- Carries a laser or a light receiver, and a small motor, above the light path of a telescope. The same part serves in the upper and the lower half.
- Datum: the crossing of the telescope's axes; x across, y along the sight line. The seats lie 33 mm from the sight line.
- Seats: M2 threads at (−20, −47), (20, −47) and (0, −12.5).
- Laser or receiver mount: 14 mm spigot under a 17 mm flange, at (0, −37).
- Motor: 8 mm nose at (0, −23). Fibre ferrule: 2.5 mm, at (11, −37), in one half only.
- The objective's focal length is 105 mm, and the aim of the laser must not drift.
- Room: x ±27; a circuit board begins at y −6.5.
- Dry, dark, −20 to +50 °C. 4,000 a year.

A sideways shift of 0.01 mm at 105 mm focal length moves the beam by 0.01 / 105 × 206,265 = 20″. The plate must therefore be stiff, and rest on three points so that its screws can't warp it.

Everything on it stands at one level, so a flat sheet is enough. I take 2 mm stainless steel 304, nearly three times as stiff as aluminium of the same thickness. Laser cutting makes outline and holes together, with no tool to pay for.

The outline follows the three screws: 48 mm wide in front, tapering to 12 mm at y −9, short of the circuit board. The holes for mount, motor and ferrule are 0.2 mm over size, so the parts drop in and are cemented. At least 2.5 mm of metal remains between them. The ferrule's hole is cut in every plate, which keeps one part for both halves. Blackening stops stray laser light.

The model, in CadQuery:

```python
"""Optics plate. x and y are measured from the crossing of the telescope's axes; z = 0 is the underside, which lies on the seats, 33 mm from the sight line."""

import cadquery as cq

CLEAR = {2: 2.4, 2.5: 2.9, 3: 3.4, 4: 4.5, 5: 5.5}  # ISO 273 medium
BEAM_Y = -37
OPTICS_T = 2
OPTICS_SCREWS = [(-20, -47), (20, -47), (0, -12.5)]

MOTOR_Y = BEAM_Y + 14
LASER_D = 8
REFERENCE_X = 11
FERRULE_D = 2.5
MOUNT_SPIGOT_D = 14

plate = (
    cq.Workplane("XY")
    .polyline([(24, -51), (24, -40), (6, -9), (-6, -9), (-24, -40), (-24, -51)])
    .close()
    .extrude(OPTICS_T)
    .edges("|Z")
    .fillet(3)
    .faces(">Z")
    .workplane(origin=(0, 0, 0))
    .pushPoints(OPTICS_SCREWS)
    .hole(CLEAR[2])
)

for place, d in (((0, BEAM_Y), MOUNT_SPIGOT_D), ((0, MOTOR_Y), LASER_D), ((REFERENCE_X, BEAM_Y), FERRULE_D)):
    plate = plate.faces(">Z").workplane(origin=(0, 0, 0)).pushPoints([place]).hole(d + 0.2)

result = plate
```
